- Job: send and receive at 2.4 GHz for a small indoor toy aircraft, over 30 m.
- Datum: centre of a 0.6 mm plated hole, on the top face of a 0.8 mm circuit board. It is soldered there and enters from below.
- Room: below the board, inside a thin plastic side pod. It is free to 8.5 mm outboard of the hole. There is free length from 0.6 mm ahead of the hole to 20 mm behind it, and free depth to 7 mm below the top face. The pod's roof slopes down outward and rearward, to 5 mm below the top face at the outer rear corner of this room.
- A slide switch hangs under the board from 3.6 to 12.2 mm behind the hole, and reaches 2.9 mm outboard. Keep well away from its metal body.
- Loads: its own weight and crash shocks.
- 200,000 a year.

A quarter wave at 2.44 GHz is 300 / 2.44 / 4 = 30.7 mm, longer than the room in any one direction, so the wire has to fold. Copper wire of 0.5 mm fits the 0.6 mm hole, solders directly and holds its shape without a support.

It starts 0.4 mm above the board for the solder joint, drops 5.6 mm, runs 7.5 mm outboard and then 19 mm rearward. Two bends of 1.5 mm radius each shorten the path by 0.64 mm, which leaves 30.8 mm of wire.

The long leg passes 4.4 mm outside the switch and 0.75 mm inside the limit of the free width. The pod's roof stays more than 1 mm above it. Both bends are right angles of the same radius, so a simple wire bender makes the part in two strokes, with a quarter turn of the wire between them. A straight whip would perform better but would stick out of the pod and get bent. Range in the folded shape has to be tested.

The model, in build123d:

```python
"""Antenna. Down through the board, out into the side pod, and back along it.
The origin is the wire's upper end, 0.4 mm above the board's top face."""

from build123d import *

ANTENNA_D = 0.5
ANTENNA_LEGS = (5.6, 7.5, 19)
ANTENNA_BEND = 1.5

drop, out, back = ANTENNA_LEGS
with BuildPart() as antenna:
    with BuildLine():
        FilletPolyline((0, 0, 0), (0, 0, -drop), (-out, 0, -drop), (-out, back, -drop), radius=ANTENNA_BEND)
    with BuildSketch():
        Circle(ANTENNA_D / 2)
    sweep()

result = antenna.part
```
